A 5.7 kg bottle of peroxide stands on a weighing pan, and the load cell that weighs it lies under the floor of the bottle's niche. This part carries the pan on the cell, through that floor. The cell's top is the datum: it is 25.4 mm wide, with two M6 threads 15 mm apart across it. The pan's seat is 53 mm higher, in a recess 48 mm across, and has two matching M6 screws that run down into the cell. On the way the post passes a fixed collar with a 34 mm bore, 8 mm high and leaning 2° with the niche's floor, which it must never touch, or the weight reads wrong. Spilt peroxide may run down it. 120 a year.

The length is set by the cell and the pan: 53 mm. The diameter has to satisfy two limits.

The screw holes, 6.6 mm wide and 15 mm apart, reach 10.8 mm from the axis. The collar begins at 17 mm. A diameter of 28 mm shares what lies between: 3.2 mm of metal outside each hole, and 3 mm of free air to the collar, or 2.8 mm where the collar's top edge leans in, enough for the cell's bending and for small errors in setting.

Strength does not matter here. The bottle's 56 N on about 550 mm² of section is 0.1 MPa. Aluminium 6061 keeps the dead weight on the cell low and stands an occasional spill.

The post is sawn from round bar and drilled through twice. Long screws pass from the pan to the cell and clamp it between them, so it needs no threads. Both ends are alike.

The model, in CadQuery:

```python
"""Scale post."""

import cadquery as cq

SHELF_Z = 435
SHELF_T = 4
SHELF_TOP = SHELF_Z + SHELF_T
BOTTLE_Z = 539
CELL_H = 22
CELL_HOLES = (-7.5, 7.5)
CELL_FOOT_H = 25
SCALE_PAN_T = 5
SCALE_MAT_T = 1
SCALE_POST_D = 28
PAN_Z = BOTTLE_Z - SCALE_MAT_T
PAN_HOLLOW_H = 6
CELL_TOP = SHELF_TOP + CELL_FOOT_H + CELL_H
SCALE_POST_H = PAN_Z - SCALE_PAN_T + PAN_HOLLOW_H - CELL_TOP
CLEAR = {3: 3.4, 4: 4.5, 5: 5.5, 6: 6.6, 8: 9, 12: 12.5}  # clearance holes


result = (
    cq.Workplane("XY")
    .circle(SCALE_POST_D / 2)
    .pushPoints([(0, y) for y in CELL_HOLES])
    .circle(CLEAR[6] / 2)
    .extrude(SCALE_POST_H)
)
```
